Between a robot's elbow and its forearm sits the reducer that rolls the forearm. I need the ring that clamps this reducer to the elbow and shields it. Measure forward from the front face of the reducer's rim.

The rim is 80 mm across and 10 thick, with eight 3.4 mm holes on a 74 mm circle, the top midway between two of them; the elbow casting behind it has M3 threads 8 mm deep. The reducer's barrel, 64 mm across, runs forward to 27 mm. The forearm turns in front: its 61 mm spigot begins at 28 mm, and its full body at 37 mm. The elbow's plastic skin has an 87 mm opening round the ring, filled with sealant.

For setting the zero position, a 4 mm pin must stand upright on top, 18 mm forward. The joint carries 31 N m of bending at rest; count on 60 in motion. Yearly need: 200.

Everything here is round about one axis, so the ring is turned from 6061 tube and then drilled. Black anodising protects the part that stays in view.

The outside is 86 mm, which leaves 0.5 mm for the sealant. At the back, a counterbore 80.2 mm wide and 9 mm deep slips over the reducer's rim and centres the ring. The 65 mm bore clears the barrel by 0.5 mm a side and the turning spigot by 2. The front ends at 35.5 mm, 1.5 mm short of the forearm.

Screws as long as the ring would be slender and awkward, so the heads are sunk from the front until 14 mm is left under them. An M3 × 30 then passes 14 mm of ring and 10 of rim, and has 6 mm of thread in the casting. At 60 N m the most loaded screw sees 4 × 60 / (8 × 0.074) = 405 N, far below its preload. The pin's hole lies between two screws and is reamed 5 mm deep.

The part in OpenSCAD (millimetres):

```openscad
/* Neck. The dark ring between elbow and forearm; it clamps and shields the reducer that rolls the forearm.
   z = 0 is the front face of the reducer's rim; forward is -z, and up is +x. */

$fn = 192;

CLEAR_3 = 3.4;
DRILL_POINT = 140;

// the reducer, 17 hollow
RIM = 80;
THICK = 10;
BARREL = 64;
CIRCLE = 74;
BOLTS = 8;

NOSE_FACE = 62;
NECK_D = 86;
NECK_END = 107.5;
INDEX_PIN = 4;
NECK_INDEX = [90, 5];  // place along the arm, depth
HEAD_D = 6;

NECK_LONG = NECK_END - NOSE_FACE - THICK;
NECK_GRIP = 14;
NECK_PROFILE = [
    [RIM / 2 + 0.1, 0],
    [RIM / 2 + 0.1, 8.5],
    [RIM / 2 + 0.6, 9],
    [NECK_D / 2, 9],
    [NECK_D / 2, 1.5 - NECK_LONG],
    [NECK_D / 2 - 1.5, -NECK_LONG],
    [BARREL / 2 + 0.5, -NECK_LONG],
    [BARREL / 2 + 0.5, 0]
];

eps = 0.5;

// Places on a bolt circle, half a step off the x axis.
module on_circle(d, count) {
    for (i = [0 : count - 1])
        rotate([0, 0, (i + 0.5) * 360 / count])
            translate([d / 2, 0, 0])
                children();
}

// A clearance hole through the grip, with room for the head in front of it.
module screw_room() {
    translate([0, 0, -NECK_LONG - eps])
        cylinder(d = HEAD_D, h = NECK_LONG - NECK_GRIP + eps);
    translate([0, 0, -NECK_GRIP - 0.3])
        cylinder(d = CLEAR_3, h = NECK_GRIP + 0.3 + eps);
}

// A reamed hole down from z = 0, with the end of the drill that goes before the reamer.
module ream(d, depth) {
    core = d - 0.2;
    deep = depth + 1;
    point = core / 2 / tan(DRILL_POINT / 2);
    rotate_extrude()
        polygon([
            [0, eps],
            [d / 2, eps],
            [d / 2, -depth],
            [core / 2, -depth],
            [core / 2, -deep],
            [0, -deep - point]
        ]);
}

difference() {
    rotate_extrude()
        polygon(NECK_PROFILE);

    on_circle(CIRCLE, BOLTS)
        screw_room();

    translate([NECK_D / 2, 0, NOSE_FACE + THICK - NECK_INDEX[0]])
        rotate([0, 90, 0])
            ream(INDEX_PIN, NECK_INDEX[1]);
}
```
